The front axle of a push-along line marker turns with both front wheels and drives a powder rotor at its middle. We build 1,500 machines a year, with one each.

Positions are from the centre plane, the same on both sides:
- bronze bushes, 15.93 mm bore, from 133 to 149 mm;
- stock wheel hubs, 5/8 inch bore with a 3/16 inch keyway, from 150 to 206 mm; keys are 1 1/4 inch long;
- M12 lock nuts, 14.4 mm high, on 3 mm washers of 13 mm bore, tightened to 40 N m, which must not squeeze the hubs;
- the tyres' outer faces, at 231 mm; stay inside them.

The rotor's sleeve, 16.7 mm bore, is held by one M6 bolt at the centre. The axle is slid in from one side through bushes and rotor.

Each wheel, centred at 190 mm, carries 165 N standing; allow three times that for bumps. A jammed rotor brings 24 N m. Dust and rain.

Since it slides in through everything, the axle has to be one diameter between its threads, with no collar. Bright 5/8 inch bar, 15.875 mm, fits the hubs and runs in the bushes as drawn, so only the ends need turning.

The M12 ends start at a shoulder 206.5 mm out, half a millimetre past the hub. The nut seats its washer on that shoulder, and the hub stays free of the 40 N m. The overall length is 454 mm.

Bumps give 500 N × 49 mm = 24.5 N m, and this moment runs right through between the bushes. The weakest place is the tapped M6 hole at the centre, with about 145 MPa in bending. I choose C45, which has margin there.

The keyways are 32 mm long and 2.75 mm deep, well outside the bushes. The bar is zinc plated except on the journals, where plating would use up some of the 0.055 mm of play.

The part in FreeCAD (millimetres):

```python
"""Drive axle."""

import FreeCAD as App
import Part
from FreeCAD import Vector

RIGHT, LEFT = -1, 1
SIDES = (RIGHT, LEFT)
HUB_D = 34
HUB_Y = 206
AXLE_D = 15.875
AXLE_Y, THREAD_D, END_CHAMFER = 227, 12, 1.3
SHOULDER_Y = HUB_Y + 0.5  # the nuts take 40 N m and seat their washers on this shoulder, clear of the hub
KEY_W, KEY_L, KEY_Y, KEYWAY_DEPTH = 4.76, 32, 178, 2.75  # 3/16 inch parallel key, ANSI B17.1


def cross_hole(d, z):
    """A drill along y through a round piece that stands on z."""
    return Part.makeCylinder(d / 2, 2 * HUB_D, Vector(0, -HUB_D, z), Vector(0, 1, 0))


AXLE_END = [(AXLE_D / 2, SHOULDER_Y - 0.3), (AXLE_D / 2 - 0.3, SHOULDER_Y), (THREAD_D / 2, SHOULDER_Y), (THREAD_D / 2, AXLE_Y - END_CHAMFER), (THREAD_D / 2 - END_CHAMFER, AXLE_Y)]
KEYWAY = AXLE_D / 2 - KEYWAY_DEPTH  # its floor


def make_rear_axle():
    other_end = [(r, -z) for r, z in reversed(AXLE_END)]
    profile = [(0, -AXLE_Y), *other_end, *AXLE_END, (0, AXLE_Y), (0, -AXLE_Y)]
    wire = Part.makePolygon([Vector(r, 0, z) for r, z in profile])
    return Part.Face(wire).revolve(Vector(0, 0, 0), Vector(0, 0, 1), 360)


def make_key():
    """As it lies in an axle that stands on z."""
    r = KEY_W / 2
    h = KEY_L / 2 - r
    a, b = Vector(r, KEYWAY, -h), Vector(r, KEYWAY, h)
    c, d = Vector(-r, KEYWAY, h), Vector(-r, KEYWAY, -h)
    wire = Part.Wire([
        Part.LineSegment(a, b).toShape(),
        Part.Arc(b, Vector(0, KEYWAY, h + r), c).toShape(),
        Part.LineSegment(c, d).toShape(),
        Part.Arc(d, Vector(0, KEYWAY, -h - r), a).toShape(),
    ])
    return Part.Face(wire).extrude(Vector(0, KEY_W, 0))


axle = make_rear_axle()
for s in SIDES:
    axle = axle.cut(make_key().translated(Vector(0, 0, s * KEY_Y)))
axle = axle.cut(cross_hole(6, 0))  # M6 for the rotor

result = axle
Part.show(result)
```
